At the top of the robot's camera lift, one piece must close off the fixed upright and hold what belongs there. Datum: column axis, and the upright's top face as z = 0.

- Upright: 40 × 80 mm profile, y = -37 to 43, M8 threads at (0, -17) and (0, 23).
- Lift screw at (46, -38): its upper bearing, 10 × 26 × 8, reaches from z = 0 to 8 and must be free to move endwise. A 46 mm brake sits above, with three M3 screws on a 20 mm radius and 0.5 N m.
- Rubber end stop below, 25 mm across, M6 stud, at (0, -63). It can be hit with 800 N upward.
- Cable clamp below, 32 × 12 mm, at (-50, -27), M4 screw from above.

A square column, 154 mm inside, slides past all round. With the lift down, a motor and its plate come to 20 mm above the upright behind y = 15. 150 a year.

Bearing, brake and end stop must keep their places to each other, so one plate carries them all. It is milled from 12 mm aluminium 6061-T6 tooling plate in one set-up, with the bearing's seat and the brake's holes.

The outline is a T. The wide part, 136 × 62 mm, covers brake and clamp, and clears the sliding column by 3 mm at the front. The stop stands out 1.5 mm there, and still clears the column by 1.5 mm. The 40 mm stem runs back over the upright, and two M8 screws hold the plate to it. They need button heads, 4.4 mm high, which end 3.6 mm below the motor; 8 mm cap heads would leave it no gap.

The end stop hangs in front of the upright and bends the plate. Taken at the stem's start, 800 N × 51 mm over 40 × 12²/6 mm³ gives 42 MPa at most, well below the alloy's yield.

The bearing's pocket is 9 mm deep for an 8 mm bearing, so the screw can grow as it warms. A 20 mm hole lets it through to the brake. Stop and brake screw straight into threads in the plate.

The model, in CadQuery:

```python
"""Spine cap."""

import math
import cadquery as cq


def sin(degrees):
    return math.sin(math.radians(degrees))


def cos(degrees):
    return math.cos(math.radians(degrees))


CLEAR = {3: 3.4, 4: 4.5, 5: 5.5, 6: 6.6, 8: 9}
LEAD_IN = 0.5
COLUMN_W = 160
COLUMN_T = 3
BUFFER_AT = [(0, -71), (0, -63)]
CARRIAGE_T = 12
CARRIAGE_Y = COLUMN_T - COLUMN_W / 2
RAIL_H = 28
SPINE_W = 40
SPINE_FACE = CARRIAGE_Y + CARRIAGE_T + RAIL_H
SPINE_Y = SPINE_FACE + SPINE_W
SPINE_CAP_T = 12
SPINE_PORTS = [(0, SPINE_Y + s * SPINE_W / 2) for s in (-1, 1)]
LOOP_X = -50
LOOP_YS = (-54, 0)
CLAMP_Y = sum(LOOP_YS) / 2
SCREW_AT = (46, -38)
TOP_BEARING = (10, 26, 8)
BRAKE_D = 46
BRAKE_HOLES = [(20 * cos(a), 20 * sin(a)) for a in (90, 210, 330)]


def shifted(points, by):
    return [(x + by[0], y + by[1]) for x, y in points]


front, waist, back, h = CARRIAGE_Y + 3, SCREW_AT[1] + BRAKE_D / 2 + 3, SPINE_Y + SPINE_W - 6, SPINE_W / 2
plan = [(-66, front), (70, front), (70, waist), (h, waist), (h, back), (-h, back), (-h, waist), (-66, waist)]

cap = (
    cq.Workplane("XY")
    .polyline(plan)
    .close()
    .extrude(SPINE_CAP_T)
    .edges("|Z")
    .fillet(7)
)
cap = (
    cap.faces(">Z")
    .workplane(origin=(0, 0, SPINE_CAP_T))
    .pushPoints([(LOOP_X, CLAMP_Y)])
    .hole(CLEAR[4])
    .pushPoints(SPINE_PORTS)
    .hole(CLEAR[8])
    .pushPoints(BUFFER_AT[1:])
    .hole(6)
    .pushPoints(shifted(BRAKE_HOLES, SCREW_AT))
    .hole(3)
    .pushPoints([SCREW_AT])
    .hole(20)
)
bearing_seat = (
    cq.Workplane("XY")
    .pushPoints([SCREW_AT])
    .circle(TOP_BEARING[1] / 2)
    .extrude(TOP_BEARING[2] + 1)  # the bearing floats
    .faces("<Z")
)
cap = cap.cut(bearing_seat.end())
cap = cap.faces("<Z").edges(cq.selectors.RadiusNthSelector(-1)).chamfer(LEAD_IN)

result = cap
```
